We want an "angry" head for a toy robot whose heads can be swapped. It should feel spiky, but be safe for a three-year-old to fall on: no sharp point or edge.

Its underside rests on a neck rim 22.4 mm across. From that plane, a stud's tenon goes up the centre, 9.9 mm across and 9.5 mm long. Three pegs make the nose and the two ears, 90° apart. Each is 8.9 mm across with 9 mm of shank to bury, and has to withstand a 90 N pull.

There is 79 mm of height available and 75 mm of depth including the nose. The front needs a flat area for print. Cost is tight at 20,000 a year, so watch the waste.

A four-sided pyramid looks and feels pointed while keeping flat faces for print. It is cut from a bevelled beech strip: the bevels give two faces, and two slanted saw cuts across the strip give the others.

The base is 50 mm square and the height 47 mm, with faces at 63.5°. The pyramid stops at a blunt tip about 4.6 mm across, rounded to 1 mm. The slanted edges have a 1.5 mm radius, and a 1.5 mm upright land keeps the base from ending in a knife edge.

Nose and ears sit 22 mm up, square to their faces. At that height the three 9 mm holes stay clear of each other and of the stud's hole below. Each peg is glued 9 mm deep, which makes 90 N about 0.35 MPa. The stud's hole is 10 mm across and 10 mm deep, with a drill point beyond.

The model, in CadQuery:

```python
"""Angry head."""

import math
import cadquery as cq

SMALL_LEAD = 0.3  # lead-in chamfers
EASE = 0.8  # radius of a sanded edge
DRILL_POINT = 118
STUD_TENON_D = 10
STUD_IN = 10
PEG_D = 9
PEG_IN = 9  # bare wood, for the glue
PYRAMID_W, PYRAMID_H, PYRAMID_ANGLE, PYRAMID_PEG_Z = 50, 47, 63.5, 22
PYRAMID_LAND, PYRAMID_HIP_R, PYRAMID_EDGE_R = 1.5, 1.5, 1


def pyramid_half_width(z):
    return PYRAMID_W / 2 - max(z - PYRAMID_LAND, 0) / math.tan(math.radians(PYRAMID_ANGLE))


def peg_places(out, z, lean=0):
    """The nose, the right ear and the left ear, on faces that lean back by lean."""
    return [
        cq.Location((0, 0, 0), (0, 0, 1), turn) * cq.Location((0, -out, z), (1, 0, 0), 90 - lean)
        for turn in (0, -90, 90)
    ]


UNDERSIDE = cq.Location((0, 0, 0), (1, 0, 0), 180)
PYRAMID_PEGS = peg_places(pyramid_half_width(PYRAMID_PEG_Z), PYRAMID_PEG_Z, 90 - PYRAMID_ANGLE)


def point_length(d):
    return d / 2 / math.tan(math.radians(DRILL_POINT / 2))


def bore(d, depth, lead):
    """The shape of a blind hole down from the origin, pointed from a twist drill."""
    return (
        cq.Workplane("XZ")
        .polyline([
            (0, 0),
            (d / 2 + lead, 0),
            (d / 2, -lead),
            (d / 2, -depth),
            (0, -depth - point_length(d)),
        ])
        .close()
        .revolve(360, (0, 0), (0, 1))
        .val()
    )


def pyramid_section(z):
    width = 2 * pyramid_half_width(z)
    section = cq.Sketch().rect(width, width).vertices().fillet(PYRAMID_HIP_R).reset()
    return section.moved(cq.Location((0, 0, z)))


head = (
    cq.Workplane("XY")
    .placeSketch(*[pyramid_section(z) for z in (0, PYRAMID_LAND, PYRAMID_H)])
    .loft(ruled=True)
)
head = head.faces(">Z").edges().fillet(PYRAMID_EDGE_R)
head = head.faces("<Z").edges().fillet(EASE)
head = head.cut(bore(STUD_TENON_D, STUD_IN, SMALL_LEAD).moved(UNDERSIDE))
for place in PYRAMID_PEGS:
    head = head.cut(bore(PEG_D, PEG_IN, SMALL_LEAD).moved(place))

result = head
```
